At the end of a welding torch, this part joins the copper neck to the contact tip, feeds gas into the nozzle and carries the nozzle's insulator. Lengths run forward from the neck's end face.

- Neck: 13 mm outside, tapped M10x1, 14 mm deep. The joint there passes 350 A and must not leak gas.
- Contact tip: M6, thread 7 mm long, its shoulder at 62 mm.
- Insulator: bore 12.1 mm over the first 9 mm, then an M10x1 thread to 25 mm.
- Nozzle: bore 13 mm, round everything from 11 mm on.
- Wire liner: 4 mm, up to the tip's rear end. Gas comes along it and must enter the nozzle evenly, ahead of the insulator.
- It is tightened to about 5 N m, before the insulator goes on.
- 400 a year.

It is a turned piece with three threads, so free-cutting brass C360 fits: it conducts, threads cleanly and takes 5 N m.

A 12 mm collar, 9 mm long, seats on the neck. That face passes the current and seals the gas, so the two spanner flats, 10 mm apart, start 2 mm ahead of it and leave it whole. The insulator's 12.1 mm bore then covers collar and flats.

Behind the collar is M10x1 for the neck, 10 mm long. In front is 14 mm of the same thread for the insulator. Reliefs of 8.4 mm let both threads run up to the collar.

The nose is 8.4 mm outside and 5 mm inside. That leaves 36 mm² for the current, or 27 mm² round the tip's thread, a 0.5 mm gap round the liner, and 2.3 mm to the nozzle's wall. At 36 mm a 2 mm hole goes right through, so gas leaves on two opposite sides. The M6 thread at the end is 9 mm deep and takes the tip's 7 mm fully.

CAD program (FreeCAD, mm):

```python
"""Tip holder."""

import math
import FreeCAD as App
import Part
from FreeCAD import Vector

DRILL_POINT = 140
# outside and inside as (diameter, z) with z rising, and the chamfer of the edges
OUTSIDE = [(10, -12), (10, -2), (8.4, -2), (8.4, 0), (12, 0), (12, 9), (8.4, 9), (8.4, 11), (10, 11), (10, 25), (8.4, 25), (8.4, 62)]
INSIDE = [(5, -12), (5, 62)]
EDGE = 0.3
TIP_FLATS = (10, 2, 10)  # for a spanner, on the collar; they leave whole its face on the neck, which passes the current and seals the gas: across flats, from, to
TIP_THREAD = (6, 1, 9)
GAS_HOLE_Z = 36
GAS_HOLE_D = 2


def spun(points):
    """The solid of a closed profile in the XZ plane turned about z."""
    face = Part.Face(Part.makePolygon([*points, points[0]]))
    return face.revolve(Vector(0, 0, 0), Vector(0, 0, 1), 360)


def profile(outside, inside, edge):
    """The closed section of a turned piece, with its square outer corners chamfered."""
    corners = [Vector(d / 2, 0, z) for d, z in [*outside, *inside[::-1]]]
    points = []
    for before, corner, after in zip([corners[-1], *corners], corners, [*corners[1:], corners[0]]):
        back, on = before - corner, after - corner
        if on.cross(back).y < 0 and min(back.Length, on.Length) > 2.2 * edge:
            points += [corner + back * (edge / back.Length), corner + on * (edge / on.Length)]
        else:
            points.append(corner)
    return points


def drill(d, depth, thread=()):
    """A drill with its point down along -z, below an optional thread (diameter, depth)."""
    points = [Vector(0, 0, 0)]
    if thread:
        points += [Vector(thread[0] / 2, 0, 0), Vector(thread[0] / 2, 0, -thread[1]), Vector(d / 2, 0, -thread[1])]
    else:
        points.append(Vector(d / 2, 0, 0))
    point = d / 2 / math.tan(math.radians(DRILL_POINT / 2))
    points += [Vector(d / 2, 0, -depth), Vector(0, 0, -depth - point)]
    return spun(points)


part = spun(profile(OUTSIDE, INSIDE, EDGE))

# Two flats for a spanner.
across, start, end = TIP_FLATS
for x in (-across, across / 2):
    flat = Part.makeBox(across / 2, 2 * across, end - start, Vector(x, -across, start))
    part = part.cut(flat).removeSplitter()

# under the thread the drill leaves room for the tap's lead
thread_d, pitch, thread_depth = TIP_THREAD
tip_hole = drill(thread_d - pitch, thread_depth + 2 * pitch, (thread_d, thread_depth))
tip_hole.translate(Vector(0, 0, OUTSIDE[-1][1]))
part = part.cut(tip_hole).removeSplitter()

gas_hole = drill(GAS_HOLE_D, 10)
gas_hole.Placement = App.Placement(
    Vector(5, 0, GAS_HOLE_Z),
    App.Rotation(Vector(0, 1, 0), Vector(0, 0, 1), Vector(1, 0, 0), "ZXY"),
)
part = part.cut(gas_hole).removeSplitter()

result = part
Part.show(result)
```
